When a lathe chuck holds short work, chips and coolant would run through its centre hole into the spindle. Something has to close the hole, and come out in seconds when bar is to pass.

Hole, measured from the chuck's face: a mouth 53.8 across and 1.5 deep, then a cone that narrows from 52.8 to 52 over 1.5 mm, then a 52 mm bore down to depth 40.

Demands:
- flush with the face or below it, as work may sit close
- tight against splashing coolant; there is no pressure
- stays in place at 6,000 rpm
- fitted by hand, and removed with ordinary tools although nothing can reach behind it
- 400 a year

An O-ring does two jobs here: it seals, and its friction holds the plug. No thread or clip is needed in the hole. The ring is 48 x 2 in a groove of 48.45, which leaves 1.775 mm to the bore and squeezes the cord by 11%. The groove's middle is 6.5 behind the face, past the cone, which leads the ring in.

The plug is C45, turned from bar, parted off and blackened. It is 51.9 across and 12 long, enough to keep it straight. A lip of 53.5 x 1.5 sits in the mouth and stops it flush.

For removal there is an M6 thread right through the middle. A short screw normally closes it, its head in a 13 mm counterbore 4.6 deep. A longer screw in its place gives the user something to pull on. All features are round about one axis, so the plug adds no imbalance.

CAD program (build123d, mm):

```python
"""Chip plug. A longer screw in the centre thread pulls it out for bar work."""

import math
from build123d import *

THROUGH_D = 52
LEAD_IN = 0.5
MOUTH_D, MOUTH_DEPTH = 53.8, 1.5
PLUG_L, PLUG_PLAY, PLUG_LIP_PLAY = 12, 0.1, 0.3
PLUG_SCREW_M = 6
PLUG_BORE_D = 13
PLUG_BORE_DEPTH = 4.6
O_GROOVE_D = 48.45
O_GROOVE_W = 2.7
O_GROOVE_AT = 6.5
DOWN = (Align.CENTER, Align.CENTER, Align.MAX)


def hole(*steps, mouth=0, point=180):
    """The cutter for a hole down from z = 0, in steps of (diameter, depth), with a chamfered mouth and a point of that angle."""
    r = steps[0][0] / 2
    outline, top = [(0, 0), (r + mouth, 0)] if mouth else [(0, 0)], mouth
    for d, depth in steps:
        outline += [(d / 2, -top), (d / 2, -depth)]
        top = depth
    outline.append((0, -top - steps[-1][0] / 2 * math.tan(math.radians(90 - point / 2))))
    with BuildPart(mode=Mode.PRIVATE) as cutter:
        with BuildSketch(Plane.XZ):
            Polygon(*outline, align=None)
        revolve(axis=Axis.Z)
    return cutter.part


screw_hole = hole((PLUG_BORE_D, PLUG_BORE_DEPTH), (PLUG_SCREW_M, PLUG_L))
with BuildPart() as plug:
    Cylinder((THROUGH_D - PLUG_PLAY) / 2, PLUG_L, align=DOWN)
    chamfer(plug.edges().group_by(Axis.Z)[0], LEAD_IN)
    Cylinder((MOUTH_D - PLUG_LIP_PLAY) / 2, MOUTH_DEPTH, align=DOWN)
    with BuildSketch(Plane.XY.offset(-O_GROOVE_AT)):
        Circle(THROUGH_D / 2)
        Circle(O_GROOVE_D / 2, mode=Mode.SUBTRACT)
    extrude(amount=O_GROOVE_W / 2, both=True, mode=Mode.SUBTRACT)
    add(screw_hole, mode=Mode.SUBTRACT)

result = plug.part
```
